- A swinging lever that keeps a mower's drive belt tight by holding an idler pulley against its back.
- Datum: the pivot axis and the mounting plate that the pivot stands on.
- Pivot: a steel sleeve, 30 mm outside, reaching to 30 mm above the plate. It becomes one piece with the lever.
- Idler: turns on a steel stud, 12 mm where it meets the lever, parallel to the pivot and 120 mm from it. The belt runs 63 mm above the plate; the idler begins at 41 mm.
- Spring: hooks onto the same stud 12 mm above the plate and needs free space up to 23 mm.
- Load: the spring pulls with 185 N, up to 176 N of it square to the lever. The belt pushes back equally.
- Outdoors, under a cover, shaken by the engine.
- 600 a year.

Spring and belt pull on the same stud, one below the lever and one above, so they hardly bend it in its own plane. They twist it: 176 N x (63 - 12) mm = 9 N m. A flat plate 6 mm thick, about 36 mm wide at its narrow end, takes this at 3 x 9,000 / (36 x 6²) = 21 MPa. That is low for S355, and the idler stays square to the belt.

The plate lies from 23 to 29 mm, just above the spring's space and clear of the idler.

One laser cut makes it. It tapers from 48 to 34 mm, which leaves about 8 mm of steel round the pivot sleeve and 11 mm or more round the stud. The holes are 0.3 mm larger than sleeve and stud, so both drop in for welding. That play would let the sleeve lean by over 2°, so a jig must hold sleeve and stud parallel while they are welded. Reaming afterwards brings the sleeve's bore back to size, but can't straighten it.

The model, in build123d:

```python
"""Tension arm. The pivot axis is x = y = 0; z = 0 is the arm's lower face, 23 mm above the mounting plate."""

import math
from build123d import *

TENSION_ARM = 120
TENSION_ARM_T = 6
TENSION_BOSS_D = 30
POST_D = 12


def outline(corners, radius=0):
    """A closed outline through (u, v) or (u, v, corner radius)."""
    points, stops = [Vector(*c[:2]) for c in corners], []
    for k, corner in enumerate(corners):
        p, r = points[k], corner[2] if len(corner) > 2 else radius
        a, b = (points[k - 1] - p).normalized(), (points[(k + 1) % len(points)] - p).normalized()
        half = math.radians(a.get_angle(b)) / 2
        if r and half < math.radians(89.9):
            stops.append((p + a * (r / math.tan(half)), p + (a + b).normalized() * (r / math.sin(half) - r), p + b * (r / math.tan(half))))
        else:
            stops.append((p,))
    with BuildSketch() as sketch:
        with BuildLine():
            for here, there in zip(stops, stops[1:] + stops[:1]):
                if len(here) == 3:
                    ThreePointArc(*here)
                if (there[0] - here[-1]).length > 1e-6:
                    Line(here[-1], there[0])
        make_face()
    face = sketch.face()
    return face if face.normal_at().Z > 0 else -face


with BuildPart() as part:
    with BuildSketch():
        add(outline([(-23, -24, 22), (TENSION_ARM + 18, -17, 16), (TENSION_ARM + 18, 17, 16), (-23, 24, 22)]))
        Circle(TENSION_BOSS_D / 2 + 0.15, mode=Mode.SUBTRACT)
        with Locations((TENSION_ARM, 0)):
            Circle(POST_D / 2 + 0.15, mode=Mode.SUBTRACT)
    extrude(amount=TENSION_ARM_T)

result = part.part
```
